Divers and suited crew steady themselves on a handhold across the front of a pallet under water. It rests on two posts whose centres are 890 mm apart. Each post has a flat top 13 mm across, with an M6 thread in its middle, 51 mm above the pallet. The grip has to be the section that the crews and their tether hooks know: a dog-bone 32 mm wide and 19 mm high, with a groove along each narrow edge. A hand may pull with 500 N in any direction, anywhere along it. It must be easy to see in treated fresh water, and one a year is needed.

With the section given, what remains is whether it spans 890 mm unsupported. A pull at mid-span bends it most: 500 N x 890 mm / 4 = 111 N m. Upwards, across the 19 mm height, the section modulus is about 1,840 mm³, which gives 60 MPa; sideways it is about 2,080 mm³, which gives 53 MPa. A slanting pull is the worst, because both add up at a corner, to at most √(60² + 53²) = 80 MPa. 6061-T6 bears 240 MPa before it yields, so the rail needs no third post, which would only get in the way of hands.

The rail is sawn from handrail section to 920 mm, which leaves 15 mm beyond each post's centre. The grooves are 10 mm wide and 6 mm deep, and their edges are rounded to 0.8 mm because gloves run along them. Left sharp, the edges of the sawn ends could cut a glove, so these are rounded to 0.8 mm too, before the rail is painted. A 6.6 mm hole goes straight through at each post for one M6 screw from above. Yellow paint makes it stand out under water.

The part in FreeCAD (millimetres):

```python
"""Front rail. It lies along x, with the origin midway between the posts and z = 0 on their tops, 51 above the pallet."""

import math
import FreeCAD as App
import Part
from FreeCAD import Vector

CLEARANCE = {3: 3.4, 4: 4.5, 5: 5.5, 6: 6.6, 8: 9, 10: 11, 12: 13.5}  # ISO 273, medium
STOCK_ROUND = 0.8  # on the corners of the extruded sections
RAIL_W, RAIL_H, RAIL_GROOVE, RAIL_GROOVE_DEPTH, RAIL_OVER = 32, 19, 10, 6, 15  # the dog-bone section of an orbiter's handrail
RAIL_ROUND = 1.5
FRONT_RAIL_X = 445


def rail_section(x):
    """Face of the rail's section, square to the x axis at x."""
    def line(*points):
        return Part.LineSegment(*(Vector(x, y, RAIL_H / 2 + z) for y, z in points)).toShape()

    def arc(*points):
        return Part.Arc(*(Vector(x, y, RAIL_H / 2 + z) for y, z in points)).toShape()

    w, h, g = RAIL_W / 2, RAIL_H / 2, RAIL_GROOVE / 2
    floor = w - RAIL_GROOVE_DEPTH
    flat = w - RAIL_ROUND
    bulge = 1 - math.sqrt(0.5)  # from a square corner to the middle of its round, per radius

    def lip(s, t):
        """Edges from the top or bottom of the rail to the groove, on side s."""
        return [
            arc((s * flat, t * h),
                (s * (w - bulge * RAIL_ROUND), t * (h - bulge * RAIL_ROUND)),
                (s * w, t * (h - RAIL_ROUND))),
            line((s * w, t * (h - RAIL_ROUND)), (s * w, t * (g + STOCK_ROUND))),
            arc((s * w, t * (g + STOCK_ROUND)),
                (s * (w - bulge * STOCK_ROUND), t * (g + bulge * STOCK_ROUND)),
                (s * (w - STOCK_ROUND), t * g)),
            line((s * (w - STOCK_ROUND), t * g), (s * (floor + g), t * g)),
        ]

    edges = []
    for s in (1, -1):
        edges.append(line((-s * flat, s * h), (s * flat, s * h)))
        edges += lip(s, s)
        edges.append(arc((s * (floor + g), s * g), (s * floor, 0), (s * (floor + g), -s * g)))
        edges += reversed(lip(s, -s))
    return Part.Face(Part.Wire(edges))


end = FRONT_RAIL_X + RAIL_OVER
rail = rail_section(-end).extrude(Vector(2 * end, 0, 0))

for x in (-FRONT_RAIL_X, FRONT_RAIL_X):
    rail = rail.cut(Part.makeCylinder(CLEARANCE[6] / 2, RAIL_H, Vector(x, 0, 0)))

ends = [e for e in rail.Edges if abs(abs(e.CenterOfMass.x) - end) < 0.001]
rail = rail.makeFillet(STOCK_ROUND - 0.01, ends)  # the sawn ends, for gloves: 0.8, drawn a hair less so that it doesn't shrink to a point at the grooves' rounded edges

result = rail
Part.show(result)
```
